- The output of a small planetary drive: it holds three planets' pins and turns the next link of a robot.
- Datum: the drive's axis and the link's seating face; depths run back into the drive.
- Link: a 10 mm pilot bore, six M3 screws on a 27 mm circle at 30°, 90° and so on, and holes for three 4 mm pins.
- Planets: on 4 mm pins, 20 mm long, at radius 12 mm at 0°, 120° and 240°. The gears start at 10.6 mm depth.
- Retainer: a 1.2 mm steel plate behind the planets, pressed onto the pins' rear ends, from 15.9 to 17.1 mm depth. Its pin holes must match the carrier's.
- Crossed roller bearing, 35 mm bore: from 4 to 9 mm depth. A ring of 35 mm bore fills the space ahead of it.
- A 1.5 mm sensor pin is bonded in on the axis.
- Torque 7.2 N m at peak; tilting moment about 6 N m.
- 6,000 a year.

Torque comes in at three pins and leaves through a ring of screws, all inside a 35 mm bearing. I turn the carrier from 7075, which is light at the end of an arm and strong enough for threads and pressed pins. The holes for pins and screws follow in one milling set-up. The retainer's holes are then reamed through the carrier's pin holes, and the two stay a marked pair.

The pins run right through and stand out 2.9 mm in front, so the same pins back up the link's screws. At peak each takes 7.2 / (3 × 0.012) = 200 N. Their holes are reamed to 3.98 mm for a press fit.

The journal is 35.01 mm, a light press for the bearing, which seats against a 38.4 mm collar at the back. The collar ends at 10.3 mm depth, 0.3 mm short of the planets.

The M3 threads go through the full thickness, between the pins, with about 3 mm of metal left to the nearest pin. A pilot 2 mm high centres the link.

CAD program (build123d, mm):

```python
"""Small carrier. z points toward the link, whose seating face lies at z = 1; a depth in the brief is 1 - z."""

import math
from collections import namedtuple
from build123d import *

RING_FIT = 0.01
SLIP = 0.05
EDGE = 0.3
PITCH = {2: 0.4, 2.5: 0.45, 3: 0.5, 4: 0.7, 5: 0.8, 12: 0.75}
JOURNAL_R = 17.5
BEARING_W = 5
LARGE_LIP = 1
SMALL_LIP = 3
OUTPUT_Z, PILOT_R, PILOT_L, BOLT_R = 1, 5, 2, 13.5
CARRIER_R, CARRIER_Z = 19.2, -9.3
MODULE = 0.4
Stage = namedtuple("Stage", "sun planet width")
FAST, SLOW = Stage(12, 48, 5), Stage(18, 45, 7)          # 10:1 and 7:1
PIN_D = 4
SEAT_684 = (9 - RING_FIT) / 2
RING_W = 4
SENSE_PIN_D = 1.5


def polar(r, degrees, about=(0, 0)):
    return about[0] + r * math.cos(math.radians(degrees)), about[1] + r * math.sin(math.radians(degrees))


def orbit(stage):
    return MODULE * (stage.sun + stage.planet) / 2


def outline(points, radius=0, plane=Plane.XY, inset=0):
    """A polygon, drawn in by inset, with its corners rounded."""
    with BuildSketch() as sketch:
        Polygon(*points, align=None)
        if inset:
            offset(amount=-inset, kind=Kind.INTERSECTION)
        if radius:
            fillet(sketch.vertices(), radius)
    face = sketch.face()
    return plane * (face if face.normal_at().Z > 0 else -face)


def section(points):
    """The half section (r, z) of a round piece."""
    return outline(points, plane=Plane.XZ)


Bore = namedtuple("Bore", "at along d depth tap thread sink ream flat", defaults=(0, 0, 0, 0, False))
DOWN = (0, 0, -1)


def tapped(at, along, size, length, through=False):
    drill = round(size - PITCH[size], 2 if size < 4 else 1)
    return Bore(at, along, drill, length + (4 if through else 2) * PITCH[size] + 0.3 * drill, size, length + 2 * PITCH[size] * through)


def reamed(at, along, d, length, lead=EDGE):
    return Bore(at, along, round(d - (0.2 if d < 13 else 0.5), 1), length + 0.3 * d + 1.5, sink=lead and round(d + 2 * lead, 1), ream=d)


def drill(bores):
    """Cuts the holes out of the piece that is being built."""
    tools = []
    for b in bores:
        r = (b.ream or b.d) / 2
        wall = [(b.tap / 2, b.thread), (r, b.thread)] if b.tap else []
        top = b.tap / 2 or r
        mouth = [(b.sink / 2, 0), (top, b.sink / 2 - top)] if b.sink else []
        start = b.sink / 2 or top
        profile = [(0, -1), (start, -1), *mouth, *wall, (r, b.depth - 0.6 * r * (not b.flat)), (0, b.depth)]
        tools.append(Plane(b.at, z_dir=b.along) * Solid.revolve(section(profile), 360, Axis.Z))
    add(tools, mode=Mode.SUBTRACT)


def carrier_profile(stage):
    pilot, bore, top = PILOT_R - SLIP / 4, SENSE_PIN_D / 2 + 0.025, OUTPUT_Z + PILOT_L
    seat = [(bore, CARRIER_Z + 4.4), (3.6, CARRIER_Z + 4.4), (3.6, CARRIER_Z + 4), (SEAT_684, CARRIER_Z + RING_W), (SEAT_684, CARRIER_Z + EDGE),
            (SEAT_684 + EDGE, CARRIER_Z)] if stage is SLOW else [(bore, CARRIER_Z)]
    journal, shoulder = JOURNAL_R + RING_FIT / 2, -(LARGE_LIP if stage is SLOW else SMALL_LIP) - BEARING_W
    return [(bore, top), *seat, (CARRIER_R, CARRIER_Z), (CARRIER_R, shoulder), (journal, shoulder), (journal, OUTPUT_Z - EDGE),
            (journal - EDGE, OUTPUT_Z), (pilot, OUTPUT_Z), (pilot, top - EDGE), (pilot - EDGE, top)]


def pin_holes(stage, z, length, lead=EDGE):
    return [reamed((*polar(orbit(stage), a), z), DOWN, PIN_D - 0.02, length, lead) for a in (0, 120, 240)]


def carrier_holes(stage):
    length = OUTPUT_Z - CARRIER_Z
    return pin_holes(stage, OUTPUT_Z, length) + [tapped((*polar(BOLT_R, a), OUTPUT_Z), DOWN, 3, length, True) for a in range(30, 360, 60)]


profile = carrier_profile(FAST)
holes = carrier_holes(FAST)

with BuildPart() as part:
    revolve(section(profile), Axis.Z)
    if holes:
        drill(holes)

result = part.part
```
